Foot of a robot arm, indoors, IP54, 200 a year. Heights from the mounting face, positions from the vertical axis.
- Below: a plate 196 square with M8 threads on a 152 square. Two 5 mm pins stand 5 proud at y = ±84; their distance scatters by ±0.06.
- Above: the first joint's face at 40, 92 across, with a 48 spigot 3 long, eight M6 threads on a 70 circle, the first 22.5° from +x toward +y, and a 5 mm pin 6 proud at 42 radius and 34.5°. The screws, fitted from below, clamp 10 of metal.
- Cable socket on the −x side: body 20, four M3 screws on a 21 square. Its plug is 28 across and must clear the plate.
- Inside: ten wires from the joint's centre, tied down at two places to saddles with two M3 screws 11 apart, a plug between them, and an M4 earth screw. A cover 150 across and 1.5 thick closes the underside, held by four M3 screws on a 140 circle.
- Loads: 346 Nm about the axis, 313 Nm of tilt.

The foot, ring, roof and socket boss form one hollow body, which at 200 a year suits a sand casting in A356, milled on both faces and at the inlet.

The roof is 11.6 thick, and spot faces bring it to 10 under the screw heads. The ring is 157 across at the top round a room of 130, which holds the wires and their plug. The foot is about 186 square and 10 thick.

Four M8 bolts at 12.5 kN hold 4 × 12.5 × 0.15 × 0.107 = 0.80 kNm by friction, against 346 Nm, so the pins only locate. Two round holes could not take ±0.06 of scatter. One is round, and the other is a slot of 5.03 × 7 pointing at it, which gives ±1 along the line and almost no turn.

The socket sits 17.5 up, so its plug clears the plate by 3.5. The cover lies in a recess 5 deep.

The part in build123d (millimetres):

```python
"""Base."""

import math
from types import SimpleNamespace as Sizes
from build123d import *

EDGE, SPOT = 0.5, 1.6  # lead-in chamfers; depth of spot faces in cast skin
G18, G14 = 9.73, 13.16  # ISO 228 pipe threads G1/8 and G1/4
PITCH = {3: 0.5, 4: 0.7, 5: 0.8, 6: 1, 8: 1.25, G18: 0.907, 10: 0.75, G14: 1.337, 23: 1}
CLEAR = {3: 3.4, 4: 4.5, 5: 5.5, 6: 6.6, 8: 9}
WASHER = {4: (4.3, 9, 0.8), 5: (5.3, 10, 1), 6: (6.4, 12, 1.6)}  # ISO 7089, 300 HV
BALL_W = 7
CARRIER_WALL = 9.5
COVER_SPIGOT = 3.8
RETAINER_L = 2.3
SHIM_T = 1
FILLER_T = 0.5
PIN_CLOCK = 12
CODE_L = 4
CODE_LIP = 1.5
CODE_INNER_L = 8
CODE_GAP = 0.4
CHIP_H = 0.9
STEADY_FLOAT = 1  # end room of a bearing inside the joint
PCB_T = 1.6
STANDOFF_L = 6
READER_LIFT, DRIVE_LIFT = SHIM_T + STANDOFF_L, STANDOFF_L
BUS = "+48V GND CANH STO_A +24V_BRAKE +48V GND CANL PE STO_B".split()
LARGE_DRIVE = Sizes(name="Large drive board", d=92, plug="MR60", socket_x=32, outlet=BUS)
EFFICIENCY = 0.75  # of the gears


def cartridge(**sizes):
    """The sizes of one joint, with the depth of each face."""
    j = Sizes(**sizes)
    j.seat = j.hub_t + j.outer_w  # the joint's torque sensor meets the casting of the shoulder above
    j.cup_z = j.hub_t + j.inner_w
    j.spline_z = j.cup_z + j.cup_l
    j.waist_from, j.waist_to = j.seat + j.wall_t, j.spline_z - j.ring_t
    j.cover_z = j.spline_z + j.spline_w
    j.carrier_z = j.cover_z + j.cover_t
    j.front_z = j.carrier_z + COVER_SPIGOT - RETAINER_L - BALL_W
    j.stack_z = j.carrier_z + COVER_SPIGOT + 1 + j.winding
    j.lead_z = j.stack_z + j.stack + j.winding - 2.5
    j.rear_z = j.stack_z + j.stack + j.winding + 1.5
    j.brake_z = j.rear_z + CARRIER_WALL
    j.back_z = j.brake_z + j.brake_l
    j.reader_z = j.back_z + READER_LIFT
    j.drive_z = j.reader_z + PCB_T + DRIVE_LIFT
    j.code_z = j.reader_z - CHIP_H - CODE_GAP
    j.tail_z, j.tail_d = j.code_z - CODE_L, j.rear[0] - 1
    j.steady_z = j.code_z - CODE_INNER_L - STEADY_FLOAT - j.steady[2]
    j.tube_z = j.code_z - CODE_LIP - SHIM_T
    j.mouth_d, j.case_d = j.flange_d + 1, j.spline_d + 4
    j.sleeve_bore = max(j.case_d + 2 * FILLER_T, j.race_d + 3)
    j.amps = round(j.rated / j.ratio / EFFICIENCY / j.kt, 1)
    return j


LARGE = cartridge(
    name="Large", front_name="Large", size=32, ratio=160, gear_nm=281, tilt_nm=313, rated=255, peak=346, drive=LARGE_DRIVE,
    hub_name="Large", hub_d=92, hub_t=12, spigot_d=48, pilot_d=40, pin=(5, 12, 42), link_t=10,
    link=(6, 70, 8, 22), hub=(6, 70, 8, 16), race=(4, 104, 12, 25), cup=(8, 40, 8, 20), spline=(5, 100, 12, 25), mount=(5, 132, 8, 16), mount_pin=(5, 12),
    cam=(4, 41, 4, 20), carrier=(3, 104, 6, 8), brake=(3, 70, 3, 20),
    race_d=112, inner_d=84, seal=(96, 5), outer_w=18, inner_w=22.5, flange_d=143, flange_t=7, body_d=120, wall_t=8, waist=(91, 85), ring_t=8, windows=24, rib_t=14,
    teeth_d=81.3, cup_l=23.8, boss=(52, 26, 7), spline_d=110, spline_w=14, cover_t=9.5, front=(50, 65, BALL_W), rear=(40, 52, BALL_W),
    shaft_bore=29, tube=(22, 18), tube_seal=(32, 5), steady=(20, 32, BALL_W),
    stator_d=85, stack=23, winding=5.5, rim=2.2, air_d=63, magnet_bore=51, carrier_d=92, brake_d=80, brake_l=19, motor_nm=2.4, kt=0.112, brake_nm=3.2, lead="AWG14",
    grams=dict(outer=560, inner=640, spline=445, cup=178, cam=245, stack=291, windings=173, magnets=191, brake=420, disc=45))
TIE_SCREWS = 11
TIE_SEAT = 20
BASE_H, BASE_D, FOOT_W, FOOT_T, FOOT_R, FOOT_BOLTS = 40, 157, 186, 10, 16, 152
BASE_ROOM = 130
BASE_COVER_D = 150
BASE_RECESS = 5
BASE_COVER_PCD = 140
BASE_PINS = 168
BASE_PIN_D, BASE_PIN_DEEP, BASE_SLOT_L, BASE_SLOT_PLAY = 5, 5.5, 7, 0.03  # one pin locates the foot in a hole, the other clocks it in a slot
INLET_Z = 17.5
INLET_W = 34
INLET_BORE = 20
INLET_SCREWS = 21
EARTH_R = 52
EARTH_ANGLE = 130
BASE_TIES = {"base": -20, "inlet": 210}  # degrees round the roof
UP = (Align.CENTER, Align.CENTER, Align.MIN)
FLIP = Rot(180, 0, 0)


def polar(r, angle):
    return r * math.cos(math.radians(angle)), r * math.sin(math.radians(angle))


def circle(pcd, count, z=0, way=1, clock=0):
    """Places on a screw circle, their z pointing out of the face."""
    return [Pos(*polar(pcd / 2, clock + k * 360 / count), z) * (Rot() if way > 0 else FLIP) for k in range(count)]


def grid(a, b, z=0, way=1):
    return [Pos(x * a / 2, y * b / 2, z) * (Rot() if way > 0 else FLIP) for x, y in ((1, 1), (-1, 1), (-1, -1), (1, -1))]


def radial(r, angle, z):
    return Rot(0, 0, angle) * Pos(r, 0, z) * Rot(0, 90, 0)


def holes(name, places, d, depth, kind="drill", through=True, bore=None, cone=0):
    """Like holes. kind: drill, tap, ream or flat; bore: (diameter, depth) of a counterbore; cone: a countersink's diameter."""
    core = round(d - PITCH[d], 1) if kind == "tap" else d - 0.2 if kind == "ream" else d
    beyond = 0 if through else 1.6 * PITCH[d] if kind == "tap" else 0.7 if kind == "ream" else 0
    return Sizes(name=name, places=places, d=d, depth=depth, kind=kind, through=through, bore=bore, cone=cone, core=core, drilled=depth + beyond)


def seat_depth(h):
    """A countersink in a drilled well begins on the drill's point."""
    return h.bore[1] + 0.3 * (h.bore[0] - h.cone)


def drills(patterns):
    """What the holes take away."""
    cutters = []
    for h in patterns:
        over = 1 if h.through else 0
        cutter = Solid.make_cylinder(h.d / 2, h.depth + over + 1, Plane.XY.offset(-h.depth - over))
        if h.drilled > h.depth:
            cutter += Solid.make_cylinder(h.core / 2, h.drilled, Plane.XY.offset(-h.drilled))
        if h.bore:
            cutter += Solid.make_cylinder(h.bore[0] / 2, h.bore[1] + 1, Plane.XY.offset(-h.bore[1]))
        if h.cone:
            over, floor = (0, seat_depth(h)) if h.bore else (2.5, 0)
            if h.bore:
                cutter += Solid.make_cone(h.cone / 2, h.bore[0] / 2, floor - h.bore[1], Plane.XY.offset(-floor))
            cutter += Solid.make_cone(h.d / 2, h.cone / 2 + over, (h.cone - h.d) / 2 + over, Plane.XY.offset((h.d - h.cone) / 2 - floor))
        cutters += [place * cutter for place in h.places]
    return cutters


def turning(start, outer, inner, edge=EDGE):
    """A stepped round piece: (diameter, z where it ends) outside and inside."""
    return Sizes(start=start, end=outer[-1][1], outer=outer, inner=inner, edge=edge)


def contour(t, way):
    """(radius, z) along the outside (way 1) or the bore (-1), with each standing edge chamfered."""
    steps, z0, points = t.outer if way > 0 else t.inner, t.start, []
    for k, (d, z1) in enumerate(steps):
        rise = [way * (d - steps[n][0]) / 2 if 0 <= n < len(steps) else 9 for n in (k - 1, k + 1)]
        a, b = (min(t.edge, v) if v > 0 and d else 0 for v in rise)
        points += [(d / 2 - way * a, z0), (d / 2, z0 + a), (d / 2, z1 - b), (d / 2 - way * b, z1)]
        z0 = z1
    return [p for p, q in zip(points, [(-1, 0)] + points) if math.dist(p, q) > 1e-6]


def half_section(points):
    return Face(Wire.make_polygon([(r, 0, z) for r, z in points]))


def bored(start, steps):
    """The half section of a stepped bore that opens at start."""
    points = contour(turning(start, steps, steps), -1)[:-1]
    return half_section([(0, start - 1), (points[0][0], start - 1), *points[:-1], (steps[-1][0] / 2, steps[-1][1]), (0, steps[-1][1])])


def link_clock(j):
    """Turns a circle of eight screws by half a pitch, so that none lies on the x or y axis."""
    return 22.5 if j.link[2] == 8 else 0


def link_places(j, z, way):
    return circle(*j.link[1:3], z, way, link_clock(j))


def pin_place(j, z, way):
    return circle(2 * j.pin[2], 1, z, way, link_clock(j) + PIN_CLOCK)


def pin_hole(name, places, pin, spare=0):
    """Takes half of a pin: it stands on the floor of the hole that it is pressed into, and has room to spare in the other."""
    return holes(name, places, pin[0], pin[1] / 2 + spare, "ream", False)


def link_holes(j, frame):
    """The screw and pin holes of a link that sits on the output face at frame."""
    return [holes("joint screws", [frame * p for p in link_places(j, 0, 1)], CLEAR[j.link[0]], j.link_t + 2),
            pin_hole("clocking pin", [frame * p for p in pin_place(j, 0, 1)], j.pin, 0.5)]


def tie_screws(z=0):
    return circle(TIE_SCREWS, 2, z, 1, 90)


def tie_threads(seats):
    return holes("saddle threads", [seat * p for seat in seats for p in tie_screws()], 3, 5.2, "tap", False)


def tie_seats(seats):
    """Spot faces and threads for the saddles on a cast wall."""
    return [holes("saddle seats", [seat * Pos(0, 0, SPOT) for seat in seats], TIE_SEAT, SPOT, "flat", False), tie_threads(seats)]


def bore_cutter(frame, start, steps):
    return frame * Solid.revolve(bored(start, steps), 360, Axis.Z)


INLET = radial(FOOT_W / 2, 180, INLET_Z)
ROOF_Z = BASE_H - LARGE.link_t
PIN_HOLE_AT, PIN_SLOT_AT = circle(BASE_PINS, 2, 0, -1, 90)
PIN_SLOT = (BASE_SLOT_L, BASE_PIN_D + BASE_SLOT_PLAY)
EARTH = Pos(*polar(EARTH_R, EARTH_ANGLE), ROOF_Z - 2 * SPOT) * FLIP
ROOF_TIES = {name: Rot(0, 0, angle) * Pos(EARTH_R, 0, ROOF_Z) * FLIP for name, angle in BASE_TIES.items()}


def base_holes():
    return link_holes(LARGE, Pos(0, 0, BASE_H)) + tie_seats(ROOF_TIES.values()) + [
        holes("foot bolts", grid(FOOT_BOLTS, FOOT_BOLTS, FOOT_T), CLEAR[8], FOOT_T, bore=(16, SPOT)),
        holes("head seats", link_places(LARGE, ROOF_Z - SPOT, -1), WASHER[LARGE.link[0]][1] + 1, SPOT, "flat", False),
        holes("earth thread", [EARTH * Pos(0, 0, SPOT)], 4, 9, "tap", False, bore=(18, SPOT)),
        holes("cover threads", circle(BASE_COVER_PCD, 4, BASE_RECESS, -1, 45), 3, 8, "tap", False),
        holes("locating pin", [PIN_HOLE_AT], BASE_PIN_D, BASE_PIN_DEEP, "ream", False),
        holes("inlet", [INLET], INLET_BORE, (FOOT_W - BASE_ROOM) / 2 + 2),
        holes("inlet threads", [INLET * p for p in grid(INLET_SCREWS, INLET_SCREWS)], 3, 8, "tap", False)]


def base_blank(stock=0):
    """As cast, with stock on the faces that are milled."""
    r, inner, lean = BASE_D / 2, BASE_ROOM / 2, 0.8
    with BuildPart() as blank:
        with BuildSketch(Plane.XY.offset(FOOT_T)):
            RectangleRounded(FOOT_W - 1, FOOT_W - 1, FOOT_R)
        extrude(amount=-FOOT_T - stock, taper=-2)
        with BuildSketch(Plane.XZ):
            with BuildLine():
                flare = RadiusArc((r + lean + 11, FOOT_T), (r + lean, FOOT_T + 11), 12)
                Polyline(flare @ 1, (r - stock * lean / (BASE_H - FOOT_T - 11), BASE_H + stock), (0, BASE_H + stock), (0, FOOT_T), flare @ 0)
            make_face()
        revolve(axis=Axis.Z)
        with BuildSketch(Plane.XY.offset(INLET_Z + 15)):  # boss of the inlet
            with Locations((-FOOT_W / 2 - 1.5, 0)):
                RectangleRounded(24, INLET_W, 3, align=(Align.MIN, Align.CENTER))
        extrude(amount=-INLET_Z - 15 - stock, taper=-2)
        with BuildSketch(Plane.XZ) as room:
            Polygon((0, -5), (inner + 1, -5), (inner, ROOF_Z - SPOT), (0, ROOF_Z - SPOT), align=None)
            fillet(room.vertices().group_by(Axis.Y)[-1].sort_by(Axis.X)[-1], 3)
        revolve(axis=Axis.Z, mode=Mode.SUBTRACT)
        with Locations(EARTH):  # boss of the earth screw
            Cone(7, 6.5, 2 * SPOT)
    return blank.part


with BuildPart() as base:
    add(base_blank())
    split(bisect_by=Plane(INLET), keep=Keep.BOTTOM)
    Cylinder(BASE_COVER_D / 2 + 0.5, BASE_RECESS, align=UP, mode=Mode.SUBTRACT)
    add(bore_cutter(Pos(0, 0, BASE_H) * FLIP, 0, [(LARGE.spigot_d, LARGE.link_t + 2)]), mode=Mode.SUBTRACT)
    for pattern in base_holes():
        add(drills([pattern]), mode=Mode.SUBTRACT)
    with BuildSketch(Plane(PIN_SLOT_AT)):  # it points at the other pin's hole, and so takes up the scatter of their distance
        SlotOverall(*PIN_SLOT, 90)
    extrude(amount=-BASE_PIN_DEEP, mode=Mode.SUBTRACT)

result = base.part
```
